The valve's indicator is a red rotor under a clear dome. When the valve is open, its two windows stand in view, and they must then show solid yellow, from the side and from above. Design the yellow part, 3,000 a year. It turns with the rotor and carries no load, but sits in full sun.

Take the deck under the rotor as zero height. The rotor is a shell, open at the bottom, with its lower edge at 1 mm. Inside, it is a half sphere of 16.7 mm radius centred at 16 mm, on a skirt that widens downward by 1.5 degrees. A hub 13.2 mm across hangs from its crown. The windows face opposite ways, each 94 degrees wide, from 3 mm up to 7.6 mm from the axis. Your part goes in from below; a 10 mm shaft with its circlip stands in the middle.

Two separate panes would need locating and gluing one by one. A single yellow bell that lines the whole rotor fills both windows at once, at any angle, so it can't be fitted wrongly.

It follows the rotor's inside with 0.1 mm to spare: a half sphere of 16.6 mm radius on a skirt with the same 1.5 degrees, which is also the draft the mould needs. That narrow gap takes the glue. The wall is 1.5 mm throughout, so it moulds evenly, and the inside stays open for the shaft and circlip.

The crown has a 13.6 mm hole for the rotor's hub. Its edge lies 6.8 mm from the axis, inside the windows' 7.6 mm, so no gap shows from above. The lower edge is at 1 mm, level with the rotor's. The material is ABS, coloured right through and easy to glue; how the yellow lasts in sunlight is to be tested.

The model, in CadQuery:

```python
"""Open flag. Lines the rotor and fills its windows, which stand in view when the valve is open."""

from math import cos, radians, sin, tan
import cadquery as cq

DRAFT = 1.5
DOME_RISE = 16
ROTOR_R = 18.2
SHELL_T = 1.5
ROTOR_HUB_R = 6.6
FLAG_R = ROTOR_R - SHELL_T - 0.1


def bell(radius):
    """A half sphere on a drafted skirt."""
    middle = radians((90 + DRAFT) / 2)
    return (
        cq.Workplane("XZ")
        .moveTo(0, DOME_RISE + radius)
        .lineTo(0, 0)
        .lineTo(radius + DOME_RISE * tan(radians(DRAFT)), 0)
        .lineTo(radius * cos(radians(DRAFT)), DOME_RISE + radius * sin(radians(DRAFT)))
        .threePointArc(
            (radius * cos(middle), DOME_RISE + radius * sin(middle)),
            (0, DOME_RISE + radius),
        )
        .close()
        .revolve(360, (0, 0, 0), (0, 1, 0))
    )


flag = (
    bell(FLAG_R)
    .cut(bell(FLAG_R - SHELL_T))
    .cut(cq.Workplane("XY").box(60, 60, 1, centered=(True, True, False)))
    .cut(cq.Workplane("XY").circle(ROTOR_HUB_R + 0.2).extrude(DOME_RISE + FLAG_R))
)

result = flag
```
